- Keeps a radio receiver, up to 10 × 14 × 3.5 mm, against the underside of a quadcopter's deck plate.
- Datum: the centre of the bay on the plate's underside; heights run downward, y along the craft.
- Threaded M2 nuts sit in the plate at (±10, 0). They begin 0.5 mm inside its face and end at 3.3 mm; 5 mm screws are stocked.
- A video unit above may use M2 screws at (±10, ±10) or (±12.75, ±12.75), with 3.5 mm heads on this side.
- Leads leave toward the front and rear, close to the plate.
- Ground lies 9 mm below the plate.
- Landing shock on a 2 g receiver: 0.5 N.
- Wet grass; 1,200 pieces a year.

The receiver only has to be kept from falling and rattling, so an open hoop with foam tape on its bar is enough. TPU cushions it and survives a scrape on the ground.

Inside, the hoop is 12.8 × 19.8 mm with its corners cut off. A bar 4.8 mm wide crosses the bottom, leaving 4.2 mm of height. Even the largest receiver has 0.7 mm of play there and 0.8 mm to each side, where its corners meet the cut ones, and would rattle in the bare hoop. It must be stuck to the bar with double-sided foam tape 1 mm thick, which the plate squeezes to 0.7 mm; a thinner receiver needs thicker tape by the difference. The cut corners make room for the video unit's screws: a head at (10, 10) clears the wall by 1.2 mm. The whole hoop is 5.4 mm deep, 3.6 mm above the ground.

An ear on each side takes a screw in a 2.4 mm hole. Its seat is 1.6 mm thick, so a 5 mm screw enters 3.4 mm and fills the nut. The seat is sunk 1 mm into the ear, which shields most of the head.

Notches 6 mm wide in both end walls, against the plate, let the leads out. Their tops slope to a narrower crown.

CAD program (FreeCAD, mm):

```python
"""Receiver holder. z = 0 lies against the deck plate's underside, and z points away from it."""

import math
import FreeCAD as App
import Part
from FreeCAD import Vector

M2_CLEAR_MOULDED = 2.4
VIDEO_BAY_Y = 41
HOLDER_SCREW = (10, VIDEO_BAY_Y)
HOOP_ROOT = [(8, 7.8, 1), (3.8, 12.3, 1)]
HOOP_EDGE = [(8, 6.9, 1), (3.6, 11.2, 1)]
HOOP_INSIDE = [(6.4, 6.4, 0.6), (3.1, 9.9, 0.6)]
HOOP_H, HOOP_BAR_W, HOOP_BAR_T = 5.4, 4.8, 1.2  # the hoop's height, the bar's width and thickness
HOOP_NOTCH = [(3, 0, 0), (3, 0.8, 0), (1.2, 2.6, 0)]  # across the wall: (x, height, radius)
EAR = [(7, 5.7, 0), (13.2, 2.3, 1)]
EAR_RECESS = [(8, -4, 0), (15, 0, 2.3), (8, 4, 0)]
EAR_H, EAR_SEAT = 2.6, 1.6


def pair(*places):
    """Each place and its twin across the centre line."""
    return [(side * x, y) for x, y in places for side in (1, -1)]


def across(corners):
    return [(-x, y, r) for x, y, r in reversed(corners)]


def ahead(corners):
    return [(x, -y, r) for x, y, r in reversed(corners)]


def whole(half):
    return half + across([c for c in half if c[0]])


def quartered(quarter):
    return whole(ahead(quarter) + quarter)


def profile(corners, z=0):
    """A face of a polygon with a radius at each corner."""
    points, turns = [Vector(x, y, z) for x, y, _ in corners], []
    for k, (point, (_, _, r)) in enumerate(zip(points, corners)):
        back = (points[k - 1] - point).normalize()
        on = (points[(k + 1) % len(points)] - point).normalize()
        half = back.getAngle(on) / 2
        middle = (back + on).normalize()
        turns.append((point + back * (r / math.tan(half)), point + middle * (r * (1 / math.sin(half) - 1)), point + on * (r / math.tan(half))))
    edges = []
    for k, (turn, corner) in enumerate(zip(turns, corners)):
        edges.append(Part.LineSegment(turns[k - 1][2], turn[0]).toShape())
        if corner[2]:
            edges.append(Part.Arc(*turn).toShape())
    return Part.Face(Part.Wire(edges))


UP = Vector(0, 0, 1)

root = profile(quartered(HOOP_ROOT)).OuterWire
edge = profile(quartered(HOOP_EDGE), HOOP_H).OuterWire
holder = Part.makeLoft([root, edge], True, True)

ear = ahead(EAR)[::-1] + EAR[::-1]
for corners, recess in ((ear, EAR_RECESS), (across(ear), across(EAR_RECESS))):
    holder = holder.fuse(profile(corners).extrude(UP * EAR_H))
    holder = holder.cut(profile(recess, EAR_SEAT).extrude(UP * EAR_H))

holder = holder.cut(profile(quartered(HOOP_INSIDE)).extrude(UP * HOOP_H))

bar_l = 2 * HOOP_EDGE[0][0]
bar = Part.makeBox(bar_l, HOOP_BAR_W, HOOP_BAR_T, Vector(-bar_l / 2, -HOOP_BAR_W / 2, HOOP_H - HOOP_BAR_T))
holder = holder.fuse(bar)

# ways for the receiver's leads
reach = HOOP_ROOT[1][1] + 1
notch = profile(whole(HOOP_NOTCH))
notch.rotate(Vector(0, 0, 0), Vector(1, 0, 0), 90)
notch.translate(Vector(0, -reach, 0))
holder = holder.cut(notch.extrude(Vector(0, 2 * reach, 0)))

for x, y in pair((HOLDER_SCREW[0], 0)):
    holder = holder.cut(Part.makeCylinder(M2_CLEAR_MOULDED / 2, HOOP_H + 2, Vector(x, y, -1)))

result = holder.removeSplitter()
Part.show(result)
```
